- Holds a wheel's bearing on the end of a fixed axle, on a robot that works in mud and rain.
- Bearing: inner ring 8 mm bore, 12.5 mm outside. The shield and outer ring beyond it turn with the wheel and must stay free.
- The axle's end lies 0.25 mm below the ring's outer face and has an M4 thread, 10 mm deep.
- Screw: M4 x 12 socket head, 7 mm across the head, drawn up to about 2 kN.
- It is taken off whenever a wheel is changed.
- 24 in each robot, so 7,200 a year.

The cap must press only on the inner ring, so its flange is 11 mm across: wider than the 8 mm bore, narrower than the ring's 12.5. It is 1 mm thick.

Behind it stands a 7.5 mm boss that seats the screw's 7 mm head, for a total height of 3.5 mm. That height also uses up screw. With the flange alone, the 12 mm screw would go 10.75 mm into a 10 mm thread and jam before it clamped; now it goes in 8.25.

The flange carries the clamping force past the edge of the boss in shear: 2,000 N / (π x 7.5 x 1) = 85 MPa, which is safe for stainless 303. That grade turns freely and needs no coating to be scratched off by repeated removal. The hole is 4.3 mm.

The part in FreeCAD (millimetres):

```python
"""Axle cap."""

import FreeCAD as App
import Part
from FreeCAD import Vector

sleeve_d = 11
cap_h = 3.5

plain_bore = 4.3

flange = Part.makeCylinder(sleeve_d / 2, 1)
boss = Part.makeCylinder(3.75, cap_h - 1, Vector(0, 0, 1))
bore = Part.makeCylinder(plain_bore / 2, cap_h + 2, Vector(0, 0, -1))

result = flange.fuse(boss).cut(bore).removeSplitter()
Part.show(result)
```
